Two of these parts, side by side, make a lever that guides a hydraulic cylinder's end on a boom. At one end, the datum, they are welded to a common hub of 100 mm outside diameter; 290 mm away they hold a 60 mm pin, on which cylinder and link act. Each must fit between a link plate, 87.4 mm from the boom's middle plane, whose bush stands out to 88.4 mm round the pin, and the boom's side plate at 116.1 mm. A cover lies 90 mm above the hub's centre. At peak pressure the pair is pulled lengthwise with 140 kN, many times an hour, in dirt and wet. At 60 machines a year, 120 are needed.

Each arm takes 70 kN in straight tension, so it is a flat strap with two eyes. The slot beside the link's bush allows 27.7 mm; 25.4 mm plate leaves 2.3 mm to share between both sides.

The pin end is rounded to 55 mm radius. Beside the 60 mm hole that leaves 50 × 25.4 mm of steel, which sees 55 MPa, and the pin bears on the hole with 46 MPa. The low stress suits a load that comes and goes all day.

The hub end has a radius of 72 mm, so 22 mm of plate stands round the hub for the weld, and it passes the cover with 18 mm to spare. Its hole is 100.4 mm, a loose fit for welding.

Plasma cuts the outline from S355, and both holes are then bored, because the pin needs a true seat and the two arms must line up.

CAD program (CadQuery, mm):

```python
"""Rocker arm, with the hub's centre at the origin. It is drawn pin end up; in the boom it hangs down from the hub, away from the cover."""

from math import asin, cos, dist, sin
import cadquery as cq

T25 = 25.4
WELD_GAP = 0.4  # on the diameter, where a round piece is welded into a plate
ROCKER_PIN = (2590, 60)
KNEE = (2585, -230)
PIN = 60

HUB_D = 100
ROCKER_LONG = dist(ROCKER_PIN, KNEE)
HUB_R = 72
PIN_R = 55


def make_rocker_arm():
    # the straight sides are tangent to both round ends
    lean = asin((HUB_R - PIN_R) / ROCKER_LONG)
    hub_x, hub_y = HUB_R * cos(lean), HUB_R * sin(lean)
    pin_x, pin_y = PIN_R * cos(lean), ROCKER_LONG + PIN_R * sin(lean)
    return (
        cq.Workplane("XY")
        .moveTo(hub_x, hub_y)
        .lineTo(pin_x, pin_y)
        .threePointArc((0, ROCKER_LONG + PIN_R), (-pin_x, pin_y))
        .lineTo(-hub_x, hub_y)
        .threePointArc((0, -HUB_R), (hub_x, hub_y))
        .close()
        .moveTo(0, 0)
        .circle((HUB_D + WELD_GAP) / 2)
        .moveTo(0, ROCKER_LONG)
        .circle(PIN / 2)
        .extrude(T25)
    )


result = make_rocker_arm()
```
